- Intermediate shaft of a two-stage reduction: a gear wheel drives it, and it drives a duplex chain.
- Datum: the chain's mid-plane; plus is toward the side wall.
- Chain: ANSI 25-2, pitch 6.35 mm, rows 6.4 mm apart, rollers 3.3 mm. It runs to a 22-tooth sprocket at 2.2:1 and pulls up to 1.08 kN.
- Gear wheel: from +9 to +21 mm, 11 mm bore with a 4 mm keyway reaching 7.3 mm from the axis, for a key 10 mm long. It must not move along the shaft. Tooth force about 500 N.
- Bearings: two 8 × 22 × 7 ball bearings, with inner faces at −14.9 and +21.9.
- Turns either way at about 12 rpm, with shocks up to the loads above.
- One per robot, 100 robots a year.

The 2.2:1 ratio sets 10 sprocket teeth. Their roller seats come within 8.6 mm of the axis. A loose sprocket keyed like the gear would keep only 1.3 mm over its keyway, so I cut both rows of teeth on the shaft itself.

It is turned from 42CrMo4 from both ends. The sprocket teeth and keyway are milled, the teeth hardened and the seats ground.

The body is 13 mm and steps down at +9 mm to an 11.04 mm seat. The gear wheel presses on with 0.04 mm of interference against that shoulder, and the key carries the torque. That torque is 1.08 kN × 10.3 mm = 11 N m. With about 7 N m of bending, the stress at the keyed seat is near 110 MPa.

Each end has an 8.005 mm journal, 6.8 mm long, so it stays just inside its 7 mm bearing. The shoulders beside the journals locate the shaft lengthwise.

CAD program (CadQuery, mm):

```python
"""Jackshaft. The small sprocket is cut on it; the gear wheel sits against its shoulder."""

from math import cos, pi, radians, sin, tan
import cadquery as cq

CHAMFER = 0.5
TUB_W = 200
WALL = 3.04
WALL_X = TUB_W / 2 - WALL
GEAR_W = 12
GEAR_GAP = 1
GEAR_BORE = 11
GEAR_SEAT_D = 11.04
GEAR_KEY_W = 4
GEAR_KEY_L = 10
GEAR_KEY_SEAT = 2.5
CHAIN_PITCH = 6.35
ROLLER_D = 3.3
ROW_PITCH = 6.4
JACK_TEETH = 10
CHAIN_X = 67
ROW_T = 2.7
ROW_BEVEL = (1.5, 0.5)
BEARING = (8, 22, 7)
JOURNAL_OVER = 0.005
JOURNAL_L = 6.8
SHOULDER_PLAY = 0.1
JACK_D = 13
PLATE_T = 7.94
FOOT_L = 37
PLATE_X = WALL_X - PLATE_T
CHEEK_X, GEAR_X = PLATE_X - FOOT_L, PLATE_X - GEAR_GAP - GEAR_W
GEAR_KEY_X, GEAR_KEY_FLOOR = GEAR_X + GEAR_KEY_L / 2, GEAR_BORE / 2 - GEAR_KEY_SEAT
ROWS_W = ROW_PITCH + ROW_T


def journal(bearing, shoulder, end):
    """Radius and height along a bearing's seat, from its shoulder out to the chamfered end."""
    r = (bearing[0] + JOURNAL_OVER) / 2
    return [(r, shoulder), (r, end - CHAMFER if end > shoulder else end + CHAMFER), (r - CHAMFER, end)]


def pitch_radius(teeth):
    return CHAIN_PITCH / 2 / sin(pi / teeth)


def sprocket_tip_radius(teeth):
    return round(CHAIN_PITCH * (0.6 + 1 / tan(pi / teeth)) / 2, 1)


def rows_profile(teeth, neck_d):
    """Radius and height over the two bevelled rows of a duplex sprocket, upward; their middle is z = 0."""
    tip, (deep, wide), outer, inner = sprocket_tip_radius(teeth), ROW_BEVEL, ROWS_W / 2, ROWS_W / 2 - ROW_T
    upper = [(neck_d / 2, inner), (tip - deep, inner), (tip, inner + wide), (tip, outer - wide), (tip - deep, outer)]
    return [(r, -z) for r, z in upper[::-1]] + upper


def sprocket_gaps(teeth):
    """ANSI 25 teeth, with a roller seat on +x; their flanks are straight"""
    seat, flank = ROLLER_D / 2 + 0.05, radians(35)
    x, y = -seat * sin(flank), seat * cos(flank)
    gap = (
        cq.Workplane("XY")
        .moveTo(x, y)
        .threePointArc((-seat, 0), (x, -y))
        .lineTo(x + 3, -y - 3 * tan(flank))
        .lineTo(x + 3, y + 3 * tan(flank))
        .close()
        .extrude(ROWS_W / 2, both=True)
        .val()
    )
    return cq.Workplane("XY").polarArray(pitch_radius(teeth), 0, 360, teeth).eachpoint(lambda loc: gap.moved(loc))


def jackshaft_profile():
    """Radius and height from the end away from the side wall up to the rows, and from the rows to the end near the wall; z = 0 is the chain's middle, and +z is toward the wall."""
    r, seat = JACK_D / 2, GEAR_SEAT_D / 2
    low, gear, high = CHEEK_X + SHOULDER_PLAY - CHAIN_X, GEAR_X - CHAIN_X, PLATE_X - SHOULDER_PLAY - CHAIN_X
    inner = [*journal(BEARING, low, low - JOURNAL_L)[::-1], (r - CHAMFER, low), (r, low + CHAMFER), (r, -ROWS_W / 2)]
    outer = [(r, ROWS_W / 2), (r, gear), (seat, gear), (seat, high - CHAMFER), (seat - CHAMFER, high), *journal(BEARING, high, high + JOURNAL_L)]
    return inner, outer


inner, outer = jackshaft_profile()
shaft = (
    cq.Workplane("XZ")
    .polyline([(0, inner[0][1]), *inner, *rows_profile(JACK_TEETH, JACK_D), *outer, (0, outer[-1][1])])
    .close()
    .revolve(360, (0, 0, 0), (0, 1, 0))
    .cut(sprocket_gaps(JACK_TEETH))
)
keyway = (
    cq.Workplane("YZ", origin=(GEAR_KEY_FLOOR, 0, GEAR_KEY_X - CHAIN_X))
    .slot2D(GEAR_KEY_L + GEAR_KEY_W, GEAR_KEY_W, 90)
    .extrude(JACK_D)
)

result = shaft.cut(keyway)
```
